A water-heated sample holder rides on a rod that rises through the deck of an instrument. Design the rod; heights are from its foot, and 200 are needed a year.

1. The foot screws onto a brass nut with an M12 x 1 stud, 15 mm long.
2. A 6 mm lead screw passes through the nut and reaches a height of 62 mm when the lift is down.
3. The rod slides in a bronze bush of 17.97 mm bore.
4. The holder's underside rests at a height of 82 mm. It has a socket 12 mm across and 16 mm deep, and an M4 screw comes down its centre to 6 mm above the rest.
5. The holder must be turned to any direction before it is fixed, to line up its hoses.
6. Load 20 N, with splashes of water and detergent.

Wet sliding against bronze calls for a stainless shaft. I take 303 because all the work is turning, boring and threading, and passivate it afterwards.

The outside is 17.9 mm, which leaves 0.07 mm in the bush. An 11 mm bore, 66 mm deep, clears the lead screw by 4 mm at the bottom of the stroke and leaves a 3.45 mm wall. Its mouth is threaded M12 x 1 for 17 mm, so the nut's stud doesn't bottom before the faces meet.

On top, a plain spigot 11.96 mm across and 15 mm long centres the holder yet lets it turn to any angle. The shoulder carries the weight. A blind M4 thread 12 mm deep takes the 9 mm of screw that reaches it, and solid metal between thread and bore keeps water out of the lead screw.

CAD program (OpenSCAD, mm):

```openscad
// Lift rod.

$fn = 96;

CORE = [[2, 1.6], [3, 2.5], [4, 3.3], [6, 5], [8, 6.8], [10, 8.5]];
Z_JACKET = 195;
ROD_D = 18;
SOCKET_D = 12;
Z_NUT = 99;
NUT_L = 14;
STUD_L = 15;
ROD_THREAD = 12;
ROD_FIT = ROD_D - 0.1;  // the bush closes 0.03 when pressed in
ROD_L = Z_JACKET - Z_NUT - NUT_L;
ROD_BORE = 66;
PILOT_PLAY = 0.04;
eps = 0.01;

// A round body from the [diameter, z] corners of its outside.
module turned(corners) {
    rotate_extrude()
        polygon(concat(
            [[0, corners[0][1]]],
            [for (c = corners) [c[0] / 2, c[1]]],
            [[0, corners[len(corners) - 1][1]]]
        ));
}

// A blind thread down from z, with its core hole three pitches deeper.
module tapped(m, depth, z) {
    core = lookup(m, CORE);
    core_depth = depth + 3 * (m - core);
    difference() {
        children();
        translate([0, 0, z - depth])
            cylinder(d = m, h = depth + eps);
        translate([0, 0, z - core_depth])
            cylinder(d = core, h = core_depth + eps);
    }
}

module rod() {
    d = ROD_FIT;
    spigot = SOCKET_D - PILOT_PLAY;
    top = ROD_L + STUD_L;
    difference() {
        tapped(4, ROD_THREAD, top)
            turned([
                [d - 1, 0], [d, 0.5], [d, ROD_L - 0.5], [d - 1, ROD_L],
                [spigot, ROD_L], [spigot, top - 1], [spigot - 2, top]
            ]);
        translate([0, 0, -eps])
            cylinder(d = 11, h = ROD_BORE + eps);
        translate([0, 0, -eps])
            cylinder(d = 12, h = STUD_L + 2 + eps);  // M12 x 1
    }
}

rod();
```
